- Holds a small motor and a rotor shaft parallel, so that their gears mesh; one at each corner of a toy quadcopter.
- Datum: rotor axis at the body's seam, z up, x outward.
- Rotor shaft: 1.96 mm, in two bronze bushes 2 x 4 x 2.5 mm with outer faces at z -6 and 12.7.
- Motor: 8.5 x 20 mm, axis at x -14.2, front face down at z -5, two 0.8 mm leads from its top on the inboard side. Its 5 mm pinion starts at z -6.2.
- The gears bear an error of 0.1 mm on the centres.
- Gear wheel: radius 12.4, top at z -7, hub to -6.45.
- Body halves: rests at z -4 and 1.2 near radius 14.6, at 0 and 75 degrees to each side; 1.7 mm screws at x -13.5, y 8.2 and -8.2, between bosses at z -1.3 and 0. Inside radius of the pod: about 15.
- Loads: 0.6 N of lift, 6.6 mN m on the rotor.
- 400,000 a year.

The gear centres must hold within 0.1 mm, so bush seats and motor socket belong in one moulding. Nylon 6 is tough enough for pressed-in bushes and a socket that springs.

A tube, 6.2 mm across at its thickest, takes a bush at each end in a 3.92 mm seat, a light press. Each seat ends in a shoulder, and lift pushes the lower bush against its own. A 1.4 mm web joins the tube to the motor socket, straight along the line between the axes.

The socket is 12 mm deep with a bore of 8.54 mm. Three crush ribs reach 0.04 mm into the can's outline and take up its tolerance. A 1.5 mm slit on the inboard side lets the wall spring, and holds the two leads flat. The hole in its floor is 5.6 mm, so the pinion passes.

A ring, 0.9 mm thick and 5.2 mm high, stands on the body's rests. The screws clamp two 1.3 mm ears.

CAD program (build123d, mm):

```python
"""Gear carrier."""

import math
from build123d import *

WALL = 1.0
DRAFT = 0.75
MODULE, PINION_TEETH, GEAR_TEETH = 0.4, 10, 61
PINION_TIP_R = 2.5
MOTOR_X = -MODULE * (PINION_TEETH + GEAR_TEETH) / 2
MOTOR_D = 8.5
MOTOR_Z = -5  # its front face, which looks down
MOTOR_WIRE = 0.8
BUSH_D = 4
BUSH_L = 2.5
BUSH_LOW, BUSH_HIGH = -6, 12.7  # outer faces
RING_R, RING_T, RING_LOW, RING_HIGH, RING_SPAN = 14.6, 0.9, -4, 1.2, 132
EAR_T, TUBE_D, TUBE_WAIST_Z, SOCKET_D, SOCKET_TOP = 1.3, 6.2, 3.5, 10.5, 7
CRUSH_R = 0.45
CRUSH = 0.04
CLEAR_D = 1.9
BOSS_D = 3.8
POD_SCREWS = [(-13.5, 8.2), (-13.5, -8.2)]
LEAD_SLOT = 2 * MOTOR_WIRE - 0.1  # pinches a pair
UP = (Align.CENTER, Align.CENTER, Align.MIN)


def lean(height, draft=DRAFT):
    return abs(height) * math.tan(math.radians(draft))


def post(d, tip, root, draft=DRAFT):
    """A round boss or core pin: d across at its tip, and growing toward its root."""
    return Solid.make_cone(d / 2, d / 2 + lean(root - tip, draft), abs(root - tip), Plane((0, 0, tip), z_dir=(0, 0, root - tip)))


def pad(length, width, tip, root, corner=0, draft=DRAFT):
    """A rib, pad or pocket: length x width at its tip, and growing toward its root."""
    grow = lean(root - tip, draft)
    with BuildPart() as block:
        with BuildSketch(Plane((0, 0, root), x_dir=(1, 0, 0), z_dir=(0, 0, tip - root))):
            if 2 * corner >= width:
                SlotOverall(length + 2 * grow, width + 2 * grow)
            elif corner:
                RectangleRounded(length + 2 * grow, width + 2 * grow, corner + grow)
            else:
                Rectangle(length + 2 * grow, width + 2 * grow)
        extrude(amount=abs(root - tip), taper=draft)
    return block.part


parting, low, high = -EAR_T, BUSH_LOW + 0.1, BUSH_HIGH - 0.1
seat, floor = BUSH_D / 2 - 0.04, MOTOR_Z - WALL
with BuildPart() as carrier:
    with BuildSketch(Plane.XY.offset(RING_LOW)):
        with BuildLine():
            CenterArc((0, 0), RING_R - RING_T / 2, -RING_SPAN, 2 * RING_SPAN)
        trace(line_width=RING_T)
    extrude(amount=RING_HIGH - RING_LOW, dir=(0, 0, 1))
    with Locations((0, 0, RING_LOW)):
        with PolarLocations((RING_R - 0.4) / 2, 3, -90, 270):
            Box(RING_R - 0.4, 1, -RING_LOW, align=UP)
        with Locations((MOTOR_X / 2, 0)):
            Box(-MOTOR_X, 1.4, RING_HIGH - RING_LOW, align=UP)
    with BuildSketch(Plane.XY.offset(parting)):
        for x, y in POD_SCREWS:
            end = Vector(RING_R - 1, 0).rotate(Axis.Z, math.copysign(RING_SPAN - 5, y))
            SlotCenterPoint(((x + end.X) / 2, (y + end.Y) / 2), (x, y), 1.6)
            SlotCenterPoint(((x + MOTOR_X) / 2, y / 2), (x, y), BOSS_D)
        with Locations(*POD_SCREWS):
            Circle(CLEAR_D / 2, mode=Mode.SUBTRACT)
    extrude(amount=EAR_T)
    for x, d, ends in ((0, TUBE_D, (low, high)), (MOTOR_X, SOCKET_D, (floor, SOCKET_TOP))):
        with Locations((x, 0)):
            add([post(d - 2 * lean(end - parting, 0.6), end, parting, 0.6) for end in ends])
    with BuildSketch(Plane.XZ):  # bush seats with lead-ins, and the bore between them
        Polygon((0, low), (seat + 0.3, low), (seat, low + 0.3), (seat, BUSH_LOW + BUSH_L), (1.6, BUSH_LOW + BUSH_L), (1.5, TUBE_WAIST_Z),
                (1.6, BUSH_HIGH - BUSH_L), (seat, BUSH_HIGH - BUSH_L), (seat, high - 0.3), (seat + 0.3, high), (0, high), align=None)
    revolve(axis=Axis.Z, mode=Mode.SUBTRACT)
    with BuildSketch(Plane.XZ.shift_origin((MOTOR_X, 0, 0))):  # motor seat; the pinion passes its floor
        bore = MOTOR_D / 2 + 0.02
        mouth = bore + lean(SOCKET_TOP - MOTOR_Z, 0.55)
        Polygon((0, floor), (PINION_TIP_R + 0.3, floor), (PINION_TIP_R + 0.3, MOTOR_Z), (bore, MOTOR_Z), (mouth, SOCKET_TOP - 0.4), (mouth + 0.25, SOCKET_TOP), (0, SOCKET_TOP), align=None)
    revolve(axis=Axis((MOTOR_X, 0, 0), (0, 0, 1)), mode=Mode.SUBTRACT)
    with Locations((MOTOR_X, 0, MOTOR_Z)):  # crush ribs grip the can
        with PolarLocations(MOTOR_D / 2 + CRUSH_R - CRUSH, 3):
            Cylinder(CRUSH_R, SOCKET_TOP - MOTOR_Z - 2, align=UP)
            with Locations((0, 0, SOCKET_TOP - MOTOR_Z - 2)):
                Cone(CRUSH_R, 0.1, 1.2, align=UP)
    with Locations((MOTOR_X - MOTOR_D / 2, 0)):
        add(pad(4, LEAD_SLOT, 0.5, SOCKET_TOP + 1, draft=0.55), mode=Mode.SUBTRACT)  # slit: lets the socket spring, and holds the leads flat on the can

result = carrier.part
```
